This part closes the rear of a vacuum pump's motor, carries the shaft's tail bearing and stands on the pump's rear foot. We build 3,000 a year.

Datum: the motor shell's rear face, on the shaft axis, positive toward the fan. Angles run anticlockwise from the right, seen from the fan; 90° is up.
- Shell: 89.84 mm bore before the 90 mm stator is shrunk in, outside radius 49 mm, then fins to 61 mm. Fan air must reach them.
- Bearing: 10 × 30 × 9 mm, from 0 to 9 mm, with a wave washer behind it in a 1 mm gap. The rotor's air gap is 0.3 mm.
- Live end windings: radii 28 to 41 mm, reaching 1.5 mm. Keep 2 mm clear.
- Four M4 tie bolts: radius 55 mm, at 35, 145, 235 and 305°.
- Fan: starts at 17 mm.
- Cowl: inside radius 60.5 mm, narrowing 1.5° rearward; M4 screws at 5 mm, at 90, 210 and 330°.
- Rubber foot: 6.6 mm stem, 4.5 mm neck, seated 76 mm below the axis at 9 mm. Set down first, it takes the pump's whole 6.5 kg, 64 N.

A bearing hub, three lugs, four ears and a leg on one thin disc would waste most of a bar, so I die-cast it in A380. Spigot, face and bearing seat are then turned in one chucking, which keeps the rotor central in its 0.3 mm gap as long as the spigot is tight in the shell.

The spigot is 89.88 mm, 0.04 mm larger than the empty shell's mouth. The stator opens that mouth by up to 0.16 mm, which could leave the spigot as much as 0.12 mm loose and the bearing 0.06 mm off centre, so measure the mouth with the stator in before the spigot's size is fixed. Inside it the casting is hollowed to radius 43.2 mm, which clears the windings by about 2.1 mm. The floor is 3 mm thick. The bearing seat is 10 mm deep and leaves the washer its 1 mm.

The disc stops at radius 48 mm, so air passes outside it to the fins. Only the lugs, ears and leg cross that ring. The lugs are cored from the shell side, leaving 4.5 mm of metal for the cowl screws, and their draft matches the cowl's. Each bolt head sits between two cheeks that stiffen its ear.

The leg is 19 × 4.5 mm. With the foot 6.75 mm off its centre, it bends at 64 × 6.75 / 64 = 7 MPa.

The model, in FreeCAD:

```python
"""End shield."""

import FreeCAD as App
import Part
from FreeCAD import Vector
from math import asin, cos, degrees, radians, sin, tan

CAST_DRAFT = 1.5
CORE_DRAFT = 3
WALL = 2
CLEAR = {4: 4.5, 5: 5.5, 6: 6.6}
AXIS_Z = 85
END_BEARING = (10, 16.4, 30, 9)
SHIELD_T = 13
SPIGOT_H = 3
SHELL_R = 49
SHELL_BORE = 89.84
RIM_R = 43.2  # the shield stands 2 clear of the live end windings (IEC 61010-1)
MOUTH_FIT = 0.04  # the spigot is larger than the empty shell's mouth, which the stator opens a little
TIE_R, TIE_ANGLES = 55, (35, 145, 235, 305)
TIE_EAR, TIE_EAR_W, TIE_CHEEK, TIE_POCKET = 6, 13, 12, 8  # each ear has two cheeks, and lies on the ends of two fins
LUG_ANGLES, LUG_W, LUG_BRIDGE, LUG_POCKET, LUG_SCREW = (90, 210, 330), 12, 4.5, (8.5, 6.5), 5
TAIL_FLOOR = 10
LEG_W, LEG_T, SOLE_W, SOLE_L, LEG_HOLE = 19, 4.5, 14, 14, 9
COWL_R = 62.5
BRACKET_T = 4.5
FOOT_H = 9
BRACKET_Z = AXIS_Z - FOOT_H
Z = Vector(0, 0, 1)


def polar(r, angle, z=0):
    return Vector(r * cos(radians(angle)), r * sin(radians(angle)), z)


def line(a, b):
    return Part.LineSegment(a, b).toShape()


def arc(a, b, c):
    return Part.Arc(a, b, c).toShape()


def rounded(inner, outer, width, corner, z):
    """A rectangle with rounded corners, along x from inner to outer."""
    x0, x1, y = inner + corner, outer - corner, width / 2 - corner
    corners = [[Vector(cx, cy, z) + polar(corner, a + t) for t in (0, 45, 90)]
               for cx, cy, a in ((x1, -y, 270), (x1, y, 0), (x0, y, 90), (x0, -y, 180))]
    edges = []
    for c, following in zip(corners, corners[1:] + corners[:1]):
        edges += [arc(*c), line(c[2], following[0])]
    return Part.Wire(edges)


def block(inner, outer, width, corner, height, draft, angle, z=0):
    """A drafted block with rounded corners, which lies outward at an angle about z."""
    inset = height * tan(radians(draft))
    solid = Part.makeLoft([
        rounded(inner, outer, width, corner, z),
        rounded(inner + inset, outer - inset, width - 2 * inset, corner - inset, z + height),
    ], True, True)
    return solid.rotated(Vector(), Z, angle)


def shield_outline(inset, z):
    """The disc and its lugs, set in all round; the inner corners are arcs about the corners of the full outline."""
    r, half = SHELL_R - 1, LUG_W / 2
    bend = degrees(asin(half / r))
    edges = []
    for a in LUG_ANGLES:
        b = a + 360 / len(LUG_ANGLES)
        tip_1 = polar(COWL_R, a, z) + polar(half - inset, a - 90)
        tip_2 = polar(COWL_R, a, z) + polar(half - inset, a + 90)
        tip_3 = polar(COWL_R, b, z) + polar(half - inset, b - 90)
        start, end = polar(r, a + bend, z), polar(r, b - bend, z)
        leave = [start + polar(inset, t) for t in (a + 270, a + 225 + bend / 2, a + 180 + bend)]
        arrive = [end + polar(inset, t) for t in (b + 180 - bend, b + 135 - bend / 2, b + 90)]
        edges += [
            line(tip_1, tip_2),
            line(tip_2, leave[0]),
            arc(*leave),
            arc(leave[2], polar(r - inset, (a + b) / 2, z), arrive[0]),
            arc(*arrive),
            line(arrive[2], tip_3),
        ]
    return Part.Wire(edges)


def drill(angle, r, z, radius, depth):
    """A hole that goes inward from r at an angle about z."""
    return Part.makeCylinder(radius, depth, polar(r, angle, z), polar(-1, angle))


lug = COWL_R - WALL
seat, spigot = END_BEARING[2] / 2, (SHELL_BORE + MOUTH_FIT) / 2

inset = SHIELD_T * tan(radians(CAST_DRAFT))
# the inner corners start almost sharp, as an arc needs some radius
shield = Part.makeLoft([shield_outline(0.001, 0), shield_outline(inset, SHIELD_T)], True, True)
shield = shield.common(Part.makeCone(lug, lug - inset, SHIELD_T))

added = []
for wide, long, high in (LEG_W, BRACKET_Z, LEG_T), (SOLE_W, BRACKET_T + 0.4, SOLE_L):  # the leg and its sole
    outer = BRACKET_Z + 0.2
    added.append(block(outer - long, outer, wide, 1.5, high, CAST_DRAFT, 270))
for a in TIE_ANGLES:
    added.append(block(TIE_R + 4.3 - 15.5, TIE_R + 4.3, TIE_EAR_W, 3, TIE_CHEEK, CAST_DRAFT, a))
added.append(Part.makeCylinder(spigot, SPIGOT_H + 1, Vector(0, 0, -SPIGOT_H)))
p = shield.fuse(added).removeSplitter()

points = [(0, -SPIGOT_H), (RIM_R, -SPIGOT_H), (RIM_R - 0.6, TAIL_FLOOR), (19.5, TAIL_FLOOR), (19, 0), (seat, 0),
          (seat, TAIL_FLOOR), (8, TAIL_FLOOR), (7.8, SHIELD_T), (0, SHIELD_T), (0, -SPIGOT_H)]
inside = Part.Face(Part.makePolygon([Vector(r, 0, z) for r, z in points])).revolve(Vector(), Z, 360)
floor_edges = [e for e in inside.Edges
               if isinstance(e.Curve, Part.Circle) and e.Curve.Radius > 19 and abs(e.CenterOfMass.z - TAIL_FLOOR) < 0.01]
inside = inside.makeFillet(1.5, floor_edges)

removed = [inside]
for a in TIE_ANGLES:
    removed.append(block(SHELL_R - 1.5, SHELL_R + 18.5, TIE_POCKET, 2, SHIELD_T, -CAST_DRAFT, a, TIE_EAR))
    removed.append(Part.makeCylinder(CLEAR[4] / 2, SHIELD_T + 2, polar(TIE_R, a, -1)))
for a in LUG_ANGLES:
    outer = lug - LUG_BRIDGE
    removed.append(block(outer - LUG_POCKET[0], outer, LUG_POCKET[1], 1.2, TAIL_FLOOR, CORE_DRAFT, a))
    removed.append(drill(a, lug, LUG_SCREW, 2, LUG_BRIDGE + 2))
removed.append(drill(270, BRACKET_Z + 1, LEG_HOLE, CLEAR[6] / 2, BRACKET_T + 3))

result = p.cut(removed).removeSplitter()
Part.show(result)
```
